- The middle of three sections of a drone's right wing; 200 a year.
- Datum: x outboard from the middle, y aft, z up from the chord plane; mm.
- From x 357 (chord 392, leading edge at y 8) to x 573 (chord 334, leading edge at y 43), 10% thick, elevon included.
- Main spar: 10 tube at y 117.5, z 3, right through. Rear spar: 6 tube at y 203.5, z 2, ending at x 390. Both need 3 of free length at their ends.
- Inner neighbour: two pegs, 2.6 × 2, at y 139 and 225, z 2. The outer one has matching holes.
- Elevon: 2 hinge rod from y 284 (inner end) to y 278; one bearing at x 461.
- Servo lid: 46 × 60 × 1.6, centred at (398, 161), its outer face at z −15.4, with four 2.2 screws. The servo stands on its inner face, 36 × 40 × 13 with the arm's hub.
- Leads run inboard.
- Loads: 5.4 N m of bending at x 357; up to 43 N from the servo.
- Mass is critical; −10 to 35 °C, rain.

The spar takes the bending: 5.4 N m on a 10/9 mm tube is 160 MPa. The section only has to keep its shape, pass on twist and hold the servo, so I make it as light as powder-printed PA12 allows.

The upper skin is 0.7 mm. Ribs of the same thickness cross in diamonds, 111 by 86 mm, which resist twist better than ribs along the chord. Windows lighten them and let the leads through.

Below, the skin stays as a border and as 4 mm strips under the ribs, on which covering film is ironed. Film weighs 36 g/m², the skin about 700. The powder also leaves this way.

The main spar's bore, 10.3 mm, has a short sleeve at each end. The rear spar's bore is blind and ends at x 393. Round the servo's pocket the skin stays whole, with four screw posts. One knuckle carries the hinge rod, and a wall round the elevon's nose closes the rear.

CAD program (build123d, mm):

```python
"""Right wing middle. It is built as the left one, with x outboard, and mirrored at the end, so the result lies at negative x."""

import math
from functools import cache
from itertools import groupby
from build123d import *

SPAN = 1700
WALL = 0.7
FLANGE = 0.75  # end ribs and joint flanges
PLAY = 0.3  # a printed bore is so much wider than its rod
LEAD_IN = 0.4
FAR = 1000  # beyond every piece
ROOT, OUTER_SEAM, TIP = 135, 573, 778
TIP_Y, TIP_TOE = 215, 6  # the tip's seam passes TIP here, and runs inward toward the rear
ROOT_LEAD, LEAD_SWEEP, LEAD_CURVE = -7, 14, 88  # the leading edge falls back along a parabola
ROOT_TRAIL, TIP_TRAIL = 425, 355
THICKNESS, CAMBER, REFLEX = 0.1, 0.01, 0.68  # of the chord; the camber line crosses the chord at the hinge
TRAIL_THICK = 1.2
FOIL_STEPS = (0.04, 0.09, 0.16, 0.26, 0.4, 0.55, 0.7, 0.85, 1)  # square roots of the chord's fractions
NODE_Y, BAY_X, BAY_Y = 96, 55.6, 43  # a crossing of the diagonal ribs at the root, and the steps to the next
WING_SEAMS = (ROOT, ROOT + 4 * BAY_X, OUTER_SEAM, TIP)  # the seam beside the nacelle lets the sections fit the printer
TIP_PLANE = Plane((TIP, TIP_Y, 0), x_dir=(0, 0, 1), z_dir=Vector(1, 0, 0).rotate(Axis.Z, TIP_TOE))
SEAM_PLANES = [*(Plane.YZ.offset(x) for x in WING_SEAMS[:-1]), TIP_PLANE]
RIDGE_H, RIDGE_SLOPE = 0.5, 0.23  # the low bead where a rib marks the upper skin
OPEN_SECTIONS = {1: "middle", 2: "tip"}
FILM_LAP = 3.5
RIB_LAND = 4
LEAD_LAND, HINGE_LAND, SEAM_LAND = 11, 15.5, 4  # skin that stays behind the leading edge, ahead of the hinge and beside a seam
HINGE_ROOT, HINGE_TIP = 290, 273
HINGE_GAP, SHROUD = 0.8, 6  # round the elevon's nose; the wing's skin ends so far ahead of the hinge
TAIL = 437
MOTOR_X = 305
MOTOR_Y = -11
NACELLE_W = 52
NACELLE_H = 50
NACELLE_END = 94  # here it runs out flush with the wing's skin
MAIN_SPAR = (NODE_Y + 0.5 * BAY_Y, 3, 10, 1220)  # y, z, diameter, length
REAR_SPAR = (NODE_Y + 2.5 * BAY_Y, 2, 6, 780)
SLEEVE_WALL = 0.8
SLEEVE_L = 8
SPAR_PLAY = 3
RIB_RIM, RIB_FOOT, RIB_POST = 1.6, 3, 1.9  # what a rib's window leaves above, below and beside a crossing
END_WINDOW, SPAR_POST = 37, 16  # widths in an end rib
LEAD_ROW, SERVO_ROW = NODE_Y - 1.5 * BAY_Y, NODE_Y + 1.5 * BAY_Y  # rows of windows that carry the motor's and the servo's leads
WINDOW_ROWS = (LEAD_ROW, NODE_Y - 0.5 * BAY_Y, SERVO_ROW, NODE_Y + 3.5 * BAY_Y)
PEG_D = 2.6
PEG_L = 2
FIN_PINS = [(NODE_Y + k * BAY_Y, 1.5) for k in (1, 3)]  # y, z
PIN_D = 3
HINGE = Plane((ROOT, HINGE_ROOT, 0), x_dir=(TIP - ROOT, HINGE_TIP - HINGE_ROOT, 0), z_dir=(0, 0, 1))
HINGE_L = TIP - ROOT
HINGE_ROD = 2
KNUCKLES, KNUCKLE_W, KNUCKLE_R, KNUCKLE_FLARE = (17, 178, 326, 440, 620), 4, 2.6, 0.7
HINGE_BORE = 2.05
SERVO_ALONG, SERVO_AFT, SERVO_FLOOR = 268, -122, -13.8
SERVO_W = 13
EAR_SPAN = 40
HOLDER_X = (-25, 21)
HOLDER_W = 60
HOLDER_SCREWS = [(x, y) for x in (-20, 16) for y in (-26, 26)]
HOLDER = HINGE.location * Pos(SERVO_ALONG, SERVO_AFT, SERVO_FLOOR)
NACELLE_GAP = 0.2
NACELLE_SUNK = 1.2  # its seat in the wing's skin
PILOT_HOLE = 1.7
UP = (Align.CENTER, Align.CENTER, Align.MIN)


def foil(t, chord, thick, camber):
    """Aft and up from the leading edge, for t from -1 (trailing edge, below) through 0 to 1 (above)."""
    u = t * t
    half = 1.45 * thick * t * (1 - u) * (1 - 0.35 * u) + TRAIL_THICK / 2 * t * u
    return Vector(0, u * chord, half + 12 * camber * u * (1 - u) * (REFLEX - u))


def foil_normal(t, *shape):
    return Vector(1, 0, 0).cross(foil(t + 1e-4, *shape) - foil(t - 1e-4, *shape)).normalized()


def ring(point, inset=0, thick=1):
    """A closed section through point(t); an inner one ends where the skins meet."""
    reach = 1 - 0.4 * max(inset, 0) / thick
    steps = [*(-t for t in FOIL_STEPS[::-1]), 0, *FOIL_STEPS]
    points = [point(t * reach) for t in steps]
    return Wire([Edge.make_spline(points, parameters=steps), Edge.make_line(points[-1], points[0])])


def wing_station(x):
    """The leading point and the section's chord, thickness and camber."""
    s = (x - ROOT) / (TIP - ROOT)
    lead = ROOT_LEAD + LEAD_SWEEP * s + LEAD_CURVE * s * s
    chord = ROOT_TRAIL + (TIP_TRAIL - ROOT_TRAIL) * s - lead
    return Vector(x, lead, 0), (chord, THICKNESS * chord, CAMBER * chord)


def wing_heights(x, y):
    """The lower and the upper skin's z."""
    lead, shape = wing_station(x)
    t = math.sqrt(max(y - lead.Y, 0) / shape[0])
    return foil(-t, *shape).Z, foil(t, *shape).Z


def wing_point(x, t, inset):
    lead, shape = wing_station(x)
    return lead + foil(t, *shape) - foil_normal(t, *shape) * inset


def wing_section(x, inset):
    return ring(lambda t: wing_point(x, t, inset), inset, wing_station(x)[1][1])


def on_seam(plane, y, z=0):
    return Vector(plane.origin.X - (y - plane.origin.Y) * plane.z_dir.Y / plane.z_dir.X, y, z)


@cache
def wing_body(inset=0):
    return Solid.make_loft([wing_section(x, inset) for x in (ROOT - 20, (ROOT + TIP) / 2, TIP + 20)])


def nacelle_seat(grow=0):
    """What the wing's skin gives up to the nacelle."""
    half, end = (size + NACELLE_GAP + grow for size in (NACELLE_W / 2, NACELLE_END))
    return block((MOTOR_X - half, MOTOR_X + half), (MOTOR_Y, end), (-NACELLE_H, NACELLE_H)).cut(wing_body(NACELLE_SUNK + grow))


def block(x=(-FAR, FAR), y=(-FAR, FAR), z=(-FAR, FAR)):
    return Solid.make_box(x[1] - x[0], y[1] - y[0], z[1] - z[0], Plane((x[0], y[0], z[0])))


def rod(d, start, end):
    along = Vector(end) - Vector(start)
    return Solid.make_cylinder(d / 2, along.length, Plane(origin=start, z_dir=along))


def nose_radius(along):
    """The elevon's nose is as thick as the wing at the hinge."""
    root, tip = (wing_heights(x, y) for x, y in ((ROOT, HINGE_ROOT), (TIP, HINGE_TIP)))
    return ((root[1] - root[0]) * (1 - along / HINGE_L) + (tip[1] - tip[0]) * along / HINGE_L) / 2


def cove(grow=0):
    """What the wing leaves free for the elevon."""
    ends = (-10, HINGE_L + 10)
    hollow = Solid.make_cone(*(nose_radius(a) + HINGE_GAP + grow for a in ends), ends[1] - ends[0], Plane(on_hinge(ends[0]), x_dir=HINGE.y_dir, z_dir=HINGE.x_dir))
    return [hollow, HINGE * block(y=(-SHROUD - 3 * grow, FAR))]


def on_hinge(along, aft=0, z=0):
    return HINGE.from_local_coords((along, aft, z))


def bore(d, mouth, end):
    """A printed bore for a rod of diameter d, with a lead-in at its mouth."""
    r, way = (d + PLAY) / 2, (Vector(end) - Vector(mouth)).normalized()
    return rod(2 * r, mouth, end).fuse(Solid.make_cone(r + LEAD_IN, r - LEAD_IN, 2 * LEAD_IN, Plane(origin=mouth, z_dir=way)))


def funnel(d, mouth, throat):
    """Leads the hinge rod into a reamed bore."""
    return Solid.make_cone(d / 2, HINGE_ROD / 2 - 0.1, throat - mouth, Plane(on_hinge(mouth), x_dir=HINGE.y_dir, z_dir=HINGE.x_dir))


def peg(at, way):
    with BuildPart() as pin:
        with Locations(Plane(origin=at, z_dir=way)):
            Cylinder(PEG_D / 2, PEG_L, align=UP)
        chamfer(pin.edges().sort_by(Axis(at, way))[-1], LEAD_IN)
    return pin.part


def peg_holes(first, second, way):
    """The first peg locates; the second lies in a slot."""
    depth, wide = PEG_L + 0.5, PEG_D + PLAY
    slot = block((-wide / 2 - PLAY, wide / 2 + PLAY), (-wide / 2, wide / 2), (-1, depth))
    return [rod(wide, first, Vector(first) + Vector(way) * depth), Plane(second, x_dir=Vector(second) - Vector(first), z_dir=way) * slot]


def ridge(body, start, end, look, height=RIDGE_H, fade=0):
    """A roof-shaped bead, half sunk in the skin, that runs straight from start to end as seen along look. Its ends sink by fade."""
    sections = []
    for k in range(11):
        at, out = body.find_intersection_points(Axis(start + (end - start) * math.sin(math.radians(9 * k)) ** 2, look))[0]
        at -= out * fade * math.cos(math.radians(18 * k)) ** 4
        foot = out.cross(out.cross((end - start).cross(Vector(look)))).normalized() * (1.5 * height / RIDGE_SLOPE)
        sections.append(Wire.make_polygon([at + out * height, at + foot - out * height / 2, at - foot - out * height / 2]))
    return Solid.make_loft(sections)


def main_room(room):
    """Crannies that the ribs cut off stay solid."""
    return max(room.solids(), key=lambda s: s.volume)


def hollowed(body, room, mouth):
    """The body with that room in it, which opens by a pilot hole through the inboard end rib."""
    inside = mouth + Vector(FLANGE, 0)
    outer, inner = body.cut(rod(PILOT_HOLE, mouth - Vector(1, 0), inside)).faces(), room.faces()
    floor, wall = (faces.filter_by(Axis.X).sort_by_distance(inside)[0] for faces in (outer, inner))
    return Solid(Shell([*(outer - [floor]), *(inner - [wall]), wall.cut(floor)]))


def mirrored(piece):
    with BuildPart() as other:
        mirror(piece, about=Plane.YZ)
    return other.part


@cache
def diamonds(width):
    with BuildSketch() as lines:
        with Locations((ROOT - BAY_X / 2, NODE_Y - 3.2 * BAY_Y)):
            Rectangle(SPAN / 2 - ROOT, 8 * BAY_Y, align=Align.MIN)
        share = 1 - width * math.hypot(BAY_X, BAY_Y) / (2 * BAY_X * BAY_Y)
        with Locations(*[(ROOT + i * BAY_X, NODE_Y + j * BAY_Y) for i in range(-1, 14) for j in range(-4, 6) if (i + j) % 2]):
            Polygon((share * BAY_X, 0), (0, share * BAY_Y), (-share * BAY_X, 0), (0, -share * BAY_Y), align=None, mode=Mode.SUBTRACT)
    return lines.sketch


def rib_grid(width, x, y=(-20, HINGE_ROOT)):
    """Upright walls along both diagonals, within these limits."""
    with BuildPart() as walls:
        with BuildSketch(Plane.XY.offset(-45)):
            add(diamonds(width))
            with Locations((sum(x) / 2, sum(y) / 2)):
                Rectangle(x[1] - x[0], y[1] - y[0], mode=Mode.INTERSECT)
        extrude(amount=90)
    return walls.part


def rib_ridges(body, x0, x1):
    """One over each diagonal rib, from behind the leading edge or the nacelle to the hinge."""
    is_free = lambda p: wing_station(max(p.X, ROOT))[0].Y + 7 < p.Y and HINGE.to_local_coords(p).Y < 0 and (p.Y > NACELLE_END + 3 or abs(p.X - MOTOR_X) > NACELLE_W / 2 + 2)
    ridges = []
    for way, height in ((1, RIDGE_H), (-1, 0.9 * RIDGE_H)):
        for k in range(-7, 9):
            line = [Vector(x, NODE_Y + BAY_Y * (2 * k + way * (x - ROOT) / BAY_X), 100) for x in range(round(x0), round(x1))][::way]
            runs = [list(run) for free, run in groupby(line, is_free) if free]
            ridges += [ridge(body, run[0], run[-1], (0, 0, -1), height) for run in runs if len(run) > 14]
    return ridges


def window(start, end):
    """A lightening hole and cable way in the rib between two points of the plan."""
    (low0, high0), (low1, high1) = ((low + RIB_FOOT, high - RIB_RIM) for low, high in (wing_heights(p.X, p.Y) for p in (start, end)))
    along, length = (end - start).normalized(), (end - start).length
    with BuildPart() as hole:
        with BuildSketch(Plane(start, x_dir=along, z_dir=along.cross(Vector(0, 0, 1))).offset(-1)) as outline:
            Polygon((0, low0), (length, low1), (length, high1), (0, high0), align=None)
            fillet(outline.vertices(), 0.16 * min(high0 - low0, high1 - low1, length))
        extrude(amount=2)
    return hole.part


def has_room(p):
    along, aft, _ = HINGE.to_local_coords(p)
    return p.Y > wing_station(p.X)[0].Y + 5 and aft < -nose_radius(along) - 3


def rib_windows(inner, outer):
    """One window from crossing to crossing; two where the rib carries a spar."""
    windows, bay = [], math.hypot(BAY_X, BAY_Y)
    for i in range(math.ceil((TIP - ROOT) / BAY_X)):
        for j in range(-3, 5):
            rises = (i + j) % 2 == 0
            start = Vector(ROOT + i * BAY_X, NODE_Y + (j if rises else j + 1) * BAY_Y)
            way = Vector(BAY_X, BAY_Y if rises else -BAY_Y).normalized()
            spar = [s[2] + 0.5 for s in (MAIN_SPAR, REAR_SPAR) if s[0] == NODE_Y + (j + 0.5) * BAY_Y and start.X < s[3] / 2 and (s is MAIN_SPAR or i % 2 == 0)]
            for a, b in [(RIB_POST, bay / 2 - spar[0]), (bay / 2 + spar[0], bay - RIB_POST)] if spar else [(RIB_POST, bay - RIB_POST)]:
                free = [p for k in range(31) if has_room(p := start + way * (a + (b - a) * k / 30)) and on_seam(inner, p.Y).X + 3 < p.X < on_seam(outer, p.Y).X - 3]
                if free and (free[-1] - free[0]).length > 4:
                    windows.append(window(free[0], free[-1]))
    return windows


def end_windows(plane):
    """The root's rib stays full beside the spars and round the plugs."""
    wide = END_WINDOW - (2 * PIN_D if plane is TIP_PLANE else 0)
    free = [(y, wide) for y in WINDOW_ROWS if plane.origin.X > ROOT or y not in (LEAD_ROW, SERVO_ROW)]
    for y, _, _, length in (MAIN_SPAR, REAR_SPAR):
        if plane.origin.X > length / 2:
            free.append((y, wide))
        elif plane.origin.X > ROOT:
            free += [(y + way * (wide + SPAR_POST) / 4, (wide - SPAR_POST) / 2) for way in (1, -1)]
    rows = [[p for k in range(-5, 6) if has_room(p := on_seam(plane, y + width * k / 10))] for y, width in free]
    return [window(row[0], row[-1]) for row in rows if len(row) > 3]


def knuckle(along):
    reach, first = nose_radius(along) + HINGE_GAP + 2, along - KNUCKLE_W / 2
    with BuildPart() as lug:
        with BuildSketch(Plane(on_hinge(first), x_dir=HINGE.y_dir, z_dir=HINGE.x_dir)):
            Polygon((0, -2), (0, 2), (-reach, KNUCKLE_FLARE * reach), (-reach, -KNUCKLE_FLARE * reach), align=None)
            Circle(KNUCKLE_R)
        extrude(amount=KNUCKLE_W)
        add([rod(HINGE_BORE, on_hinge(first - 1), on_hinge(along + KNUCKLE_W)), funnel(HINGE_BORE + 1.5, first - 0.1, first + 0.8)], mode=Mode.SUBTRACT)
    return lug.part


def seam_pegs(k):
    """Between the ribs' crossings on the wing's seam k."""
    return [(WING_SEAMS[k], NODE_Y + j * BAY_Y, 2) for j in (1, 3)]


def underside(inner, outer, lap=0):
    """The open part of the lower skin between two seams, in plan. The skin stays round the servo and fin pins."""
    with BuildSketch() as field:
        with BuildLine():
            first, middle, last = (wing_station(x)[0] + Vector(0, LEAD_LAND - lap) for x in (ROOT, (ROOT + TIP) / 2 + 10, TIP + 20))
            Bezier(first, middle * 2 - (first + last) / 2, last)
            Polyline(last, on_hinge(HINGE_L + 20, lap - HINGE_LAND), on_hinge(0, lap - HINGE_LAND), first)
        make_face()
        Polygon(*(tuple(on_seam(plane.offset(way * (SEAM_LAND - lap)), way * y))[:2] for plane, way in ((inner, 1), (outer, -1)) for y in (TAIL, -TAIL)), align=None, mode=Mode.INTERSECT)
        islands = [(tuple(on_hinge(SERVO_ALONG + sum(HOLDER_X) / 2, SERVO_AFT))[:2], HOLDER_X[1] - HOLDER_X[0] + 2, HOLDER_W + 2)]
        islands += [((p.X, p.Y), SLEEVE_L + 2, 0) for p in fin_pin_spots() if not lap]
        for at, *size in islands:
            with Locations(at):
                RectangleRounded(*(s + 2 * (FILM_LAP + 1 - lap) for s in size), 2, mode=Mode.SUBTRACT)
    return field.sketch


def skin_windows(inner, outer):
    with BuildSketch() as bays:
        add(underside(inner, outer))
        add(diamonds(RIB_LAND), mode=Mode.SUBTRACT)
    return [Solid.extrude(Pos(Z=-5) * bay, (0, 0, -25)) for bay in bays.faces() if bay.area > 40]


def wing_shell(k, solid, holes, bosses=()):
    """Section k of the left wing: skin, diagonal ribs, end ribs, spar sleeves and knuckles. What is listed in solid stays full."""
    (x0, x1), (inner, outer) = WING_SEAMS[k : k + 2], SEAM_PLANES[k : k + 2]
    reach = (x0 - 3, on_seam(outer, NODE_Y).X + 3)
    sleeves, bores, inboard = [], [], inner * block(z=(-FAR, 0))
    for y, z, d, length in (MAIN_SPAR, REAR_SPAR):
        if (end := length / 2 + SPAR_PLAY) > x0:
            for a, b in [(x0, x0 + SLEEVE_L), (x1 - SLEEVE_L, x1) if end > x1 else (end - 2 * SLEEVE_L, end + 1)]:
                sleeves.append(rod(d + PLAY + 2 * SLEEVE_WALL, (a, y, z), (b, y, z)))
            bores.append(bore(d, (x0, y, z), (end, y, z)))
    with BuildPart() as ribs:
        add(rib_grid(WALL, reach))
        add(rib_windows(inner, outer), mode=Mode.SUBTRACT)
        add([*sleeves, *solid])
    with BuildPart() as room:
        add(wing_body(WALL))
        add([inner * block(z=(-FAR, FLANGE)), outer * block(z=(-FLANGE, FAR))], mode=Mode.SUBTRACT)
        add(cove(FLANGE), mode=Mode.SUBTRACT)  # the cove's wall closes the torsion box
        if x0 < MOTOR_X < x1:
            add(nacelle_seat(FLANGE), mode=Mode.SUBTRACT)
        add(ribs.part, mode=Mode.SUBTRACT)
    with BuildPart() as shell:
        add(wing_body())
        add(rib_ridges(wing_body(), *reach))
        add([inboard, outer * block(z=(0, FAR)), *cove()], mode=Mode.SUBTRACT)
        if x0 < MOTOR_X < x1:
            add(nacelle_seat(), mode=Mode.SUBTRACT)
        add([*bosses, *(knuckle(a).cut(inboard) for a in KNUCKLES if x0 < on_hinge(a).X < x1), *(peg(p, (1, 0, 0)) for p in seam_pegs(k + 1) if x1 < TIP)])
        add(hollowed(shell.part, main_room(room), Vector(x0, WINDOW_ROWS[1])), mode=Mode.REPLACE)
        openings = end_windows(inner) + end_windows(outer) + (skin_windows(inner, outer) if k in OPEN_SECTIONS else [])
        add([*holes, *bores, *openings, *(peg_holes(*seam_pegs(k), (1, 0, 0)) if k else [])], mode=Mode.SUBTRACT)
    return shell.part


@cache
def make_left_wing_middle():
    (x0, x1), half = HOLDER_X, HOLDER_W / 2
    frame = [block((x0 - 2, x1 + 2), (-half - 2, half + 2), (-8, 1)), *(rod(5.6, (x, y, 0), (x, y, 6.5)) for x, y in HOLDER_SCREWS)]
    recess = block((x0 - PLAY, x1 + PLAY), (-half - PLAY, half + PLAY), (-8, 0))
    well = block((x0 + 2, x1 - 2), (-EAR_SPAN / 2 - 1.5, EAR_SPAN / 2 + 1.5), (-1, SERVO_W + 1))
    pilots = [rod(PILOT_HOLE, (x, y, -1), (x, y, 7)) for x, y in HOLDER_SCREWS]
    return wing_shell(1, [HOLDER * s for s in frame], [HOLDER * s for s in (recess, well, *pilots)])  # servo pocket


@cache
def make_right_wing_middle():
    return mirrored(make_left_wing_middle())


def fin_pin_spots():
    return [on_seam(TIP_PLANE, y, z) for y, z in FIN_PINS]


result = make_right_wing_middle()
```
